In a self-hammering probe, a slow gearmotor turns a roller that lifts a spring-loaded cam. This shaft joins them. Measure down from the top face of its ball bearing, which has an 8 mm bore, 5 mm width and an inner ring 10.6 mm across. The roller runs on a cross pin with a 2.5 mm press seat, 67.9 mm down. The gearmotor's 4 mm shaft comes from above, is 3.5 mm across its flat, which takes up its last 8 mm, and ends 0.9 mm down; around it there is a room 10.8 mm wide and 9 mm high. The cam slides on the shaft with an 8 mm bore, which begins 6 to 21 mm above the pin. The spring pulls the roller down with up to 99 N, 7 mm off the axis, and none of that may reach the gearbox. Torque is 0.45 N m, for 20,000 blows; two a year.

The pull must end in the bearing, so the shaft hangs in it. A head of 10 mm rests on the inner ring alone and takes the 99 N, while the gearbox only turns it. The shaft is turned from 42CrMo4, 76.4 mm long and 7.9 mm thick, which slides in the cam's bore; at the bearing it is 7.975 mm.

The torque comes in through a flatted socket, broached 6 mm deep from the head's top, with a 3 mm bore running 2 mm further for the chips. About 5 mm of flat engage, at some 80 MPa on average. At the roller the cam pushes back sideways with 450/6.9 = 65 N. The cam's own bore steadies the shaft 21 mm away at most, so bending stays under 50 MPa. The pin's seat is reamed straight through, 4 mm from the lower end.

The model, in build123d:

```python
"""Drive shaft. Hangs by its head in the ball bearing, so the spring's pull bypasses the gearbox; the flat of its socket carries the torque.
z = 0 is its lower end and z points up; the bearing's top face lies at z = 71.9."""

from build123d import *

SLIDE = 0.1  # play of a sliding fit
LEAD_IN = 0.4
HULL_THREAD_L = 8
OGIVE_L = 33
ANVIL_Z = 23
TIP_TOP = OGIVE_L + HULL_THREAD_L
CAM_GAP = 2
SINK = 4  # the gearmotor and this shaft first sink so far in the probe, before the cam rises
TIP_BUMPER_T = 5
GUIDE_Z = TIP_TOP + TIP_BUMPER_T + SINK
GUIDE_LIP = 2
BUFFER_T = 3
CAM_BASE = 8
CAM_FLANGE_T = 2
HAMMER_FLOOR = 4
HAMMER_CUP = 33
HAMMER_NOSE_L = GUIDE_Z + GUIDE_LIP + BUFFER_T - ANVIL_Z
HAMMER_L = HAMMER_NOSE_L + HAMMER_FLOOR + HAMMER_CUP
HAMMER_TOP = ANVIL_Z + HAMMER_L
LAND_Z = HAMMER_TOP - CAM_BASE
ROLLER_D = 6
ROLLER_Z = LAND_Z - CAM_GAP - ROLLER_D / 2
ROLLER_PIN_SEAT = 2.5
DRIVE_SPRING = (2, 20, 4.5, 34, 33)  # 6.2 N/mm: 99 N and 0.79 J when cocked, for a blow at about 3 m/s; shot-peened, as it works between 41 and 654 MPa
DRIVE_SPRING_Z = HAMMER_TOP + CAM_FLANGE_T
CARRIER_Z = DRIVE_SPRING_Z + DRIVE_SPRING[4]
CARRIER_SPIGOT = 9
CARRIER_FLANGE = 2
CARRIER_L = 2 * CARRIER_SPIGOT + CARRIER_FLANGE - SLIDE
BEARING_TOP = CARRIER_Z + CARRIER_L
BEARING_BORE = 8
BEARING_W = 5
GEAR_SHAFT_D = 4
GEAR_FLAT = 1.5
SHAFT_D, SHAFT_HEAD_D, SHAFT_HEAD_L, SHAFT_SOCKET, SHAFT_CHIP_ROOM = BEARING_BORE - SLIDE, 10, 4.5, 6, 2
SHAFT_PLAY = 0.025  # in the bearing and on the gearbox's shaft; retaining compound fills it
SHAFT_Z = ROLLER_Z - 4
DOWN = (0, 0, -1)
RIGHT = (1, 0, 0)
HANGING = (Align.CENTER, Align.CENTER, Align.MAX)


def facing(point, way):
    """A place at point whose z axis looks along way."""
    return Plane(point, z_dir=way).location


def outline(points, radius=0.0, plane=Plane.XY):
    """A polygon with rounded corners."""
    with BuildSketch(plane) as sketch:
        with BuildLine():
            Polyline(*points, close=True)
        make_face()
        if radius:
            fillet(sketch.vertices(), radius)
    return sketch.sketch


def half_section(points):
    """The (radius, z) outline of a turned piece."""
    return outline(points, plane=Plane.XZ)


def hole(d, depth):
    """A hole that runs down from each current location."""
    Cylinder(d / 2, depth, align=HANGING, mode=Mode.SUBTRACT)


def shaft_socket():
    """The section of the gearbox's flatted shaft, with its play."""
    with BuildSketch() as socket:
        Circle((GEAR_SHAFT_D + SHAFT_PLAY) / 2)
        with Locations((GEAR_FLAT + SHAFT_PLAY / 2, 0)):
            Rectangle(GEAR_SHAFT_D, GEAR_SHAFT_D, align=(Align.MIN, Align.CENTER), mode=Mode.SUBTRACT)
    return socket.sketch


head, seat = BEARING_TOP - SHAFT_Z, (BEARING_BORE - SHAFT_PLAY) / 2
top = head + SHAFT_HEAD_L
with BuildPart() as shaft:
    revolve(half_section([
        (0, 0), (SHAFT_D / 2 - LEAD_IN, 0), (SHAFT_D / 2, LEAD_IN), (SHAFT_D / 2, head - BEARING_W - 1), (seat, head - BEARING_W - 0.5), (seat, head),
        (SHAFT_HEAD_D / 2, head), (SHAFT_HEAD_D / 2, top - LEAD_IN), (SHAFT_HEAD_D / 2 - LEAD_IN, top), (0, top)]), Axis.Z)
    extrude(Plane.XY.offset(top) * shaft_socket(), SHAFT_SOCKET, dir=DOWN, mode=Mode.SUBTRACT)
    with Locations((0, 0, top)):
        hole(2 * GEAR_FLAT, SHAFT_SOCKET + SHAFT_CHIP_ROOM)
    with Locations(facing((0, 0, ROLLER_Z - SHAFT_Z), RIGHT)):
        Hole(ROLLER_PIN_SEAT / 2)

result = shaft.part
```
